Two of these upright plates hang a lifting brush deck in a floor-cleaning robot, so we need 400 a year. One stands at x = 50 to 56, the other at x = −56 to −50. Coordinates are (y rearward, z above the floor).

It joins a tray at z = 352 above, and a cross web at y = 108 behind, from z = 176 to 266. It also stands in a slot in the flat base plate, at z = 266 to 270, from y = 25 to 108. Two 12 mm link pins cross it at (85, 165) and (85, 235), each with up to 300 N. The deck's ears move in the same plane, up to z = 291 between y = −103 and −25; at full lift their tops, rounded by 12 mm, reach back only to y = −38.

It must also push a snapped-on brush off its hub with 220 N. The brush's back stands at z = 109 in travel and rises to 121; reach it at y = −117, through a deck slot 38 long. An actuator pin with a 14 mm head goes in sideways at (−135, 335), and a 9 mm hose crosses at (60, 306). Splash water reaches it.

One flat shape can carry the links and eject the brush, so I cut both from a single 6 mm plate of S235, and weld it to tray, web and base plate. Bare S235 would rust in the splash water, so the welded frame is painted.

The 12.2 mm pin holes are drilled in line through both spines after welding, which would otherwise pull them apart. At 300 N a pin bears on its hole with 300/(12 × 6) = 4 MPa.

A finger runs down at the front to z = 111. That is 2 mm above the brush in travel, and 10 mm into its path at full lift. Its tip is 14 mm wide and widens upward. Over 204 mm of length, even the tip's section would buckle only at about 3,100 N, against 220.

Between finger and pivots the lower edge arches up, and passes the raised ears with at least 7 mm to spare. A 16 mm hole lets the headed pin through, and a 36 mm one the hose. Inner corners are rounded by 10 mm.

The part in CadQuery (millimetres):

```python
"""Spine. Built from x = 0 to 6; in the robot it stands at x = 50 to 56, or at x = -56 to -50. y and z are the robot's."""

import math
import cadquery as cq

PLATE = 6
TRAY_Z = 352
WEB_Y = 108
WEB_Z = 176
SPINE_WINDOW = (60, 310)
PIN_WAY = 16
BRUSH_Y = -62
LINK = 150
LINK_SLANT = 11.5
EAR_Z = (135, 205)
PIN_HOLE = 12.2
FINGER_Y = (-124, -110)
FINGER_Z = 111
LIFT_PIN = (-135, 335)


def sin(degrees):
    return math.sin(math.radians(degrees))


def cos(degrees):
    return math.cos(math.radians(degrees))


def discs(diameter, points):
    return cq.Workplane("YZ").pushPoints(points).circle(diameter / 2).extrude(PLATE)


LINK_PIVOTS = [(BRUSH_Y + LINK * cos(LINK_SLANT), z + LINK * sin(LINK_SLANT)) for z in EAR_Z]

(y, z), (front, back) = LINK_PIVOTS[0], FINGER_Y
spine = (
    cq.Workplane("YZ")
    .polyline([(WEB_Y, TRAY_Z), (-165, TRAY_Z), (-165, 330), (front, FINGER_Z), (back, FINGER_Z), (back, 315), (10, 285), (y - 14, z - 15), (y + 12, z - 15), (WEB_Y, WEB_Z)])
    .close()
    .extrude(PLATE)
    .edges("|X").edges("<Z").fillet(4)
    .edges("|X")
    .edges(cq.selectors.BoxSelector((-1, back - 1, z - 20), (PLATE + 1, WEB_Y - 1, TRAY_Z - 1)))
    .fillet(10)
    .cut(discs(PIN_HOLE, LINK_PIVOTS))
    .cut(discs(36, [SPINE_WINDOW]))
    .cut(discs(PIN_WAY, [LIFT_PIN]))  # way for the actuator's pin
)

result = spine
```
